We need a removable front pane for an underwater camera housing, so that a scratched one can be changed. All positions are from the centre of the housing's front face.

- The face is 56 mm square, round a 42 mm square opening with corners of 8 mm radius, so that the seal passes inside the screws.
- A sealing cord of 1.5 mm lies in a groove 1.2 mm deep, on a line 2.3 mm outside the opening.
- M2.5 threads, 11 mm deep, stand at ±23.5 mm in both directions.
- The lens ends 2.4 mm behind the face and must see through undistorted.
- Water presses on the outside with up to 0.1 MPa.
- One is needed a year, plus spares when scratched.

Pressure pushes the pane onto its seal, so the screws only hold it in place and the thickness has to limit bending. Between the sealing lines the span is 42 + 2 × 2.3 = 46.6 mm. A 6 mm pane then sees 0.287 × 0.1 × 46.6² / 6² = 1.7 MPa and bows by about 0.03 mm, too little to disturb the picture or open the seal.

I cut it by laser from cast acrylic sheet, whose flat faces need no further work. A spare costs only minutes. The outline follows the housing, 56 mm square with 2 mm corners.

The four 2.7 mm holes are drilled, not cut by laser, since they lie only 4.5 mm from the edges and take the washers' pressure. The screws are just nipped up.

The part in CadQuery (millimetres):

```python
"""Camera window."""

import cadquery as cq

CLEAR = {2.5: 2.7, 3: 3.4, 4: 4.5, 5: 5.5, 6: 6.6, 10: 10.2}
BOX = 56
BOX_R = 2
BOX_SCREW = 23.5
WINDOW_T = 6

window = (
    cq.Workplane("XY")
    .box(BOX, BOX, WINDOW_T, centered=(True, True, False))
    .edges("|Z")
    .fillet(BOX_R)
)

screw_holes = (
    cq.Workplane("XY")
    .rarray(2 * BOX_SCREW, 2 * BOX_SCREW, 2, 2)
    .circle(CLEAR[2.5] / 2)
    .extrude(WINDOW_T)
)

result = window.cut(screw_holes)
```
